Across the front of a machine cabinet, upper and lower panels leave a band open at waist height. It needs a coloured cover that reads as one unbroken line.

1. The cabinet is 2,600 mm wide over its sides. Depths are measured rearward from the front face.
2. The band is 50 mm high between the panels.
3. A rail 50 mm high fills the band behind. It is 2,480 mm long, central, with its front face at 10 mm depth.
4. The cabinet's vertical corners are rounded at 50 mm. The cover follows them and ends on the sides, where the side panels begin at 56 mm depth.
5. No fixing may show.
6. It carries no load but is touched and wiped daily.

Quantity: 40 a year.

A joint would show in a line like this, so the cover is a single strip of 2 mm DC01, 49 mm high and about 2.65 m long when flat. It is cut on a long table, rolled at both ends and painted.

With its back on the rail at 10 mm, its face lies 8 mm behind the front. That makes a shadow line, and small differences in height between the panels don't catch the eye. The rail backs nearly the whole straight length, so thin sheet is stiff enough and the strip can be bonded without a hole.

At the ends it must come from 8 mm deep at the front to flush at the sides. An outside radius of 40 mm does this beside the panels' 50 mm corners. The ends stop at 52 mm depth and leave a 4 mm gap to the side panels.

A strip exactly as high as the band would leave no room between the panels for its paint, about 0.1 mm in all, or for the tolerance of the cut. At 49 mm it has a gap of 0.5 mm above and below.

The model, in FreeCAD:

```python
"""Waist strip."""

import FreeCAD as App
import Part
from FreeCAD import Vector

HALF_W = 1300
CORNER_R = 50
SHEET = 2
INSET = 60
CORNER_END = CORNER_R + SHEET
WAIST_Z = (1530, 1580)
EDGE_GAP = 0.5  # above and below the strip, for its paint and the tolerance of the cut
STRIP_Z = (WAIST_Z[0] + EDGE_GAP, WAIST_Z[1] - EDGE_GAP)
RAIL_H = 50
BEND_R = 38


def rounded_block(half_w, front, back, radius):
    """A block as high as the strip, its two upright front edges rounded."""
    block = Part.makeBox(2 * half_w, back - front, STRIP_Z[1] - STRIP_Z[0], Vector(-half_w, front, STRIP_Z[0]))
    corners = [
        e for e in block.Edges
        if abs(abs(e.CenterOfMass.x) - half_w) < 1e-4 and abs(e.CenterOfMass.y - front) < 1e-4
    ]
    return block.makeFillet(radius, corners)


face = INSET - RAIL_H - SHEET
outside = rounded_block(HALF_W, face, CORNER_END, BEND_R + SHEET)
# The inside runs past the ends of the legs to leave the back open
inside = rounded_block(HALF_W - SHEET, face + SHEET, CORNER_END + SHEET, BEND_R)
strip = outside.cut(inside)

result = strip
Part.show(result)
```
